Sizes here are in mm, with heights from the top face of the servo's output wheel, which lies just below this part. The part is the driven wheel of a 3.5:1 step.

Its driver is a hardened steel pinion 9.0 away, with 10 teeth of module 0.4, 20°, a shift of +0.4, and teeth from 0 to 2.6. The wheel is fixed to a steel pinion on its own axis. That has a toothed stub, 6.06 across, from 0.4 to 2.6, above a wider shoulder, and enters from below.

The output shaft, 6.7 across, stands 11.0 away on the other side and must stay clear. A fixed bush over the wheel's own axis begins at 2.8. At stall the driver pushes with 48 N and the wheel passes on 0.31 N·m. It turns at up to 211 rpm, in grease. Plan for 50,000 a year.

At 48 N on teeth this small the wheel has to be metal. Brass C360 turns and hobs quickly and runs well on hardened steel.

It is a plain disc, 2.2 mm thick, so it fills the stub's length and clears the output wheel by 0.4 mm and the bush by 0.2 mm. Its 35 teeth have a shift of −0.4, opposite to the driver's, which keeps the centres at 9.0 mm. The tip circle of 14.48 mm passes the output shaft by 0.4 mm.

The hole is reamed to 6.00 mm, and the teeth are hobbed on that hole so that they run true to it. The stub's teeth bite in by 0.03 mm. They hold 310 / 3 = 103 N at that radius. A 0.2 mm lead-in on the underside guides the stub in.

CAD program (CadQuery, mm):

```python
"""Third wheel. Heights here are from the servo's underside, 32.2 below the top face of the output wheel."""

from math import acos, cos, pi, radians, sin, tan
import cadquery as cq


class Gear:
    def __init__(self, module, teeth, shift, low, high, thinning=0.02, topping=0):
        self.module, self.teeth, self.shift = module, teeth, shift
        self.low, self.high = low, high
        self.thinning, self.topping = thinning, topping


PRESSURE_ANGLE = 20
WHEEL_3 = Gear(0.4, 35, -0.4, 32.6, 34.8)
SOCKET_3_D = 6.0
BORE_LEAD = 0.2


def polar(r, angle):
    return (r * cos(angle), r * sin(angle))


def tip_d(gear):
    return gear.module * (gear.teeth + 2 + 2 * gear.shift - 2 * gear.topping)


def root_d(gear):
    return gear.module * (gear.teeth - 2.5 + 2 * gear.shift)


def flank(gear):
    """Radius and half angle of a tooth, from its root to its tip."""
    pressure = radians(PRESSURE_ANGLE)
    pitch_r = gear.module * gear.teeth / 2
    base_r = pitch_r * cos(pressure)
    thickness = gear.module * (pi / 2 + 2 * gear.shift * tan(pressure)) - gear.thinning
    at_base = thickness / (2 * pitch_r) + tan(pressure) - pressure
    radii = [base_r + (tip_d(gear) / 2 - base_r) * k / 4 for k in range(5)]
    points = [(r, at_base - tan(acos(base_r / r)) + acos(base_r / r)) for r in radii]
    return [(root_d(gear) / 2, at_base), *points]


def teeth(gear):
    """Outline of an involute gear with a tooth on +X."""
    side = flank(gear)
    (foot_r, foot), (top_r, _) = side[0], side[-1]
    step = 2 * pi / gear.teeth
    outline = cq.Workplane("XY", origin=(0, 0, gear.low)).moveTo(*polar(foot_r, -foot))
    for k in range(gear.teeth):
        mid = k * step
        rising = [polar(r, mid - a) for r, a in side]
        falling = [polar(r, mid + a) for r, a in reversed(side)]
        outline = (
            outline.lineTo(*rising[1])
            .spline(rising[2:], includeCurrent=True)
            .threePointArc(polar(top_r, mid), falling[0])
            .spline(falling[1:-1], includeCurrent=True)
            .lineTo(*falling[-1])
            .threePointArc(polar(foot_r, mid + step / 2), polar(foot_r, mid + step - foot))
        )
    return outline.close()


result = (
    teeth(WHEEL_3)
    .extrude(WHEEL_3.high - WHEEL_3.low)
    .faces(">Z")
    .workplane(origin=(0, 0, WHEEL_3.high))
    .hole(SOCKET_3_D)
    .faces("<Z")
    .edges("%CIRCLE")
    .edges(cq.selectors.RadiusNthSelector(0))
    .chamfer(BORE_LEAD)
)
```
